A rover's arm swings left and right on this upright post, by ±90 degrees. We build one a year.

Heights are from the lower bearing's underside.
- Two bearings, 50 × 65 × 7, with undersides at 0 and 174. The post's weight rests on the lower inner ring from above; it also locates the upper ring from below.
- Actuator foot: 50 mm bore, -36 to -10, M6 cross bolt at -23.
- Gear: 50 mm bore, 181 to 230, low key 5 × 3 × 25 centred at 217. Seen from above, the key lies 23.3 degrees clockwise from the bolts' left-hand mouths.
- V-ring for a 50 mm shaft at 257.
- Shoulder block: 50 mm bore, 269 to 304, M6 cross bolt at 287, parallel to the other.

Between the bearings a motor leaves 36 mm from the axis. Torque reaches 20 N m, and bending at the lower bearing 60 N m. It works in sand, and mass matters.

Everything slides on from the ends at 50 mm, so the post is a tube turned down at both ends and left at 60 mm between the bearings. Shoulders of 54 mm meet the inner rings only. The bore is 44 mm, the overall length 340 mm.

The 50/44 mm ends are the weak section: 60,000 N mm / 4,900 mm³ = 12 MPa, so 6061 is ample.

The bearing seats are 50.02 mm, which keeps the inner rings from creeping. Elsewhere the ends are 49.95 mm, so foot, gear and block slide on by hand.

The wall there is 3 mm. A low key needs a seat only 1.9 mm deep and leaves 1.1 mm under it; the seat for a standard 5 mm key is 3 mm deep and would cut through. Two 6.1 mm cross holes take the bolts, each passing 20 / 0.05 = 400 N at the wall. The key seat and holes follow the turning.

The model, in CadQuery:

```python
"""Post. Drawn with the gear's key seat toward +x. z is the height above the ground; the lower bearing's underside is at z = 388."""

import cadquery as cq

RUN = 0.05
TIGHT = 0.02
LEAD_IN = 0.5
BIG_BEARING = (50, 65, 7)
KEYS = {10: (3, 3, 16, 1.8, 6.4), 12: (4, 4, 20, 2.5, 7.8), 50: (5, 3, 25, 1.9, 26.2)}
POST_D = 60
POST_BORE = 44
POST_BOTTOM = 352
POST_TOP = 692
FOOT_Z = 384
LIP = 4
CASE_Z = 560
BEARING_SINK = 2
GEAR_TEETH = 54
GEAR_KEY_Z = 605
GEAR_KEY_TURN = -17 * 360 / GEAR_TEETH
BLOCK_BOLT_Z = 675
CLEVIS_H = 26


def half_section(*corners):
    """A sketch to revolve, through corners (diameter, z)."""
    return cq.Workplane("XZ").polyline([(d / 2, z) for d, z in corners]).close()


POST_BEARING_Z = (FOOT_Z + LIP, CASE_Z + BEARING_SINK)
POST_BOLT_Z = (POST_BOTTOM + CLEVIS_H / 2, BLOCK_BOLT_Z)

d, low, high = BIG_BEARING[0], POST_BEARING_Z[0] + BIG_BEARING[2], POST_BEARING_Z[1]
slip, seat, seat_end = d - RUN, d + TIGHT, high + BIG_BEARING[2]
post = (
    half_section((POST_BORE, POST_BOTTOM), (slip, POST_BOTTOM), (slip, FOOT_Z), (seat, FOOT_Z + 1), (seat, low),
                 (d + 4, low), (d + 4, low + 3), (POST_D, low + 3), (POST_D, high - 3), (d + 4, high - 3), (d + 4, high),
                 (seat, high), (seat, seat_end - 1), (slip, seat_end), (slip, POST_TOP), (POST_BORE, POST_TOP))
    .revolve(360, (0, 0, 0), (0, 1, 0))
    .faces("<Z or >Z").edges().chamfer(LEAD_IN)
    .edges(cq.selectors.RadiusNthSelector(-1)).chamfer(LEAD_IN)
)

bolt_holes = (
    cq.Workplane("XZ")
    .pushPoints([(0, z) for z in POST_BOLT_Z])
    .circle(6.1 / 2)
    .extrude(d, both=True)
    .rotate((0, 0, 0), (0, 0, 1), -GEAR_KEY_TURN)
)

width, _, length, depth, _ = KEYS[d]
key_seat = (
    cq.Workplane("YZ")
    .workplane(offset=d / 2 - depth)
    .center(0, GEAR_KEY_Z)
    .slot2D(length, width, 90)
    .extrude(width)
)

result = post.cut(bolt_holes).cut(key_seat)
```
